- Lid over two AA cells in the underside of a toy's keypad. When the keypad lies on a table, it rests on this lid.
- Datum: middle of the bay, on the surface where the lid seats; heights run into the bay.
- Bay opening: 57.3 x 32.7 mm. The flat round it extends 37.9 mm along the cells and 20.6 mm across them. The lid seats in a recess in this flat, 73.3 x 35.1 mm and 0.4 mm deep, with 3.15 mm corners.
- Cells: up to 14.5 mm in diameter, axes 16 mm apart and 8.7 mm high. They must not drop out of their saddles.
- Contact plates slide into the bay's end walls, 28.5 mm from the middle. Their edges come to 1.5 mm above the seat, and the lid must keep them in.
- Screws: one at each end, 33.2 mm from the middle, 2.2 mm with a 4 mm countersunk head. Each has a 3.6 mm washer beneath the lid and must stay with it.
- A child without a tool must find it shut. 100,000 a year.

The lid has to hold down two cells and the plates at both ends, so its inside matters more than its outside. Four ribs, 1.2 mm thick, cross it and rise 1.35 mm above the seat. Two stand under the cells, 14 mm from the middle, and leave 0.1 mm below the largest cell. The other two stand beside the end walls, 0.15 mm from the contact plates, which then can't slide out.

The plate is ABS, 73 x 34.8 mm and 1.8 mm thick. It overlaps the bay by about 8 mm at the ends, where the screws sit, and by only about 1 mm along the sides. The lower edge is bevelled because the keypad slides on it.

The screw holes are countersunk and end at 2.4 mm, too small for the washers, so the screws stay in the lid. Lid, ribs and holes all come off one straight pull.

The model, in build123d:

```python
"""Keypad door, the lid over the cells.

x runs along the cells, z up into the bay. The origin is the keypad's: the seat, from which the brief counts heights, lies at z = DOOR_Z = -17.7.
"""

import math
from build123d import *

WALL = 1.8
DRAFT = 1.0
PIN_DRAFT = 0.6  # ribs
CLEAR_D = 2.4
LID_HEAD_D = 4
AA_Z = -9
AA_SEAT = 14.7
AA_BAY = (-28.5, 28.5, -16.2, 16.2)
AA_HUMP = 18.1
DOOR_Z = 0.4 - AA_HUMP
DOOR_SCREWS = [(-33.2, 0), (33.2, 0)]


def point(axes, a, b, c):
    return Vector(*({axes[0]: a, axes[1]: b, axes[2]: c}[k] for k in "XYZ"))


def rise(length, angle=DRAFT):
    return abs(length) * math.tan(math.radians(angle))


def outline(axes, corners, w, inset=0):
    """A closed wire through corners (u, v) or (u, v, radius) at height w."""
    flat = [Vector(c[0], c[1]) for c in corners]
    hand = math.copysign(1, sum(a.cross(b).Z for a, b in zip(flat, flat[1:] + flat[:1])))
    spans = []
    for k, corner in enumerate(corners):
        come, go = (flat[k] - flat[k - 1]).normalized(), (flat[(k + 1) % len(flat)] - flat[k]).normalized()
        bend = math.atan2(come.cross(go).Z, come.dot(go))
        tip = flat[k] + Vector(0, 0, hand).cross(come + go) * (inset / (1 + come.dot(go)))
        radius = max(corner[2] - inset * math.copysign(1, bend * hand), 0.15) if len(corner) > 2 else 0
        back = radius * math.tan(abs(bend) / 2)
        spans.append([point(axes, p.X, p.Y, w) for p in (tip - come * back, tip + (go - come).normalized() * radius * (1 / math.cos(bend / 2) - 1), tip + go * back)])
    edges = []
    for span, following in zip(spans, spans[1:] + spans[:1]):
        if (span[0] - span[2]).length > 1e-6:
            edges.append(Edge.make_three_point_arc(*span))
        edges.append(Edge.make_line(span[2], following[0]))
    return Wire(edges)


def stack(axes, corners, *levels):
    """The outline carried through levels (w, inset): a drafted or bevelled block."""
    return Solid.make_loft([outline(axes, corners, w, inset) for w, inset in levels], ruled=True)


def block(axes, corners, w0, w1, inset=0, draft=DRAFT):
    """An outline at w0 that narrows toward w1; with a negative draft it widens."""
    return stack(axes, corners, (w0, inset), (w1, inset + rise(w1 - w0, draft)))


def rib(axes, corners, tip, root):
    """A rib that has its outline at the tip and thickens toward the root."""
    return block(axes, corners, tip, root, draft=-PIN_DRAFT)


def box(u0, u1, v0, v1, radius=0):
    return [(u, v, radius)[:3 if radius else 2] for u, v in ((u0, v0), (u1, v0), (u1, v1), (u0, v1))]


def spun(axes, at, *profile):
    """A body of revolution through at = (u, v), from (radius, w) pairs."""
    points = [point(axes, at[0] + r, at[1], w) for r, w in ((0, profile[0][1]), *profile, (0, profile[-1][1]))]
    return Solid.revolve(Face(Wire.make_polygon(points)), 360, Axis(points[0], point(axes, 0, 0, 1)))


def lid_hole(axes, at, face, side):
    return spun(axes, at, (LID_HEAD_D / 2 + 0.1, face + side * 0.1), (CLEAR_D / 2, face - side * (LID_HEAD_D - CLEAR_D) / 2), (CLEAR_D / 2, face - side * 2 * WALL))


def door_outline():
    x0, x1, y0, y1 = AA_BAY
    return box(x0 - 8, x1 + 8, y0 - 1.2, y1 + 1.2, 3)


seat = DOOR_Z
with BuildPart() as door:
    add(stack("XYZ", door_outline(), (seat, 0), (seat - WALL + 0.4, 0.05), (seat - WALL, 0.45)))
    add([rib("XYZ", box(x - 0.6, x + 0.6, -13, 13), AA_Z - AA_SEAT / 2, seat - 0.5) for x in (-14, 14, 0.8 - AA_BAY[1], AA_BAY[1] - 0.8)])  # under the cells and the contact plates
    add([lid_hole("XYZ", at, seat - WALL, -1) for at in DOOR_SCREWS], mode=Mode.SUBTRACT)

result = door.part
```
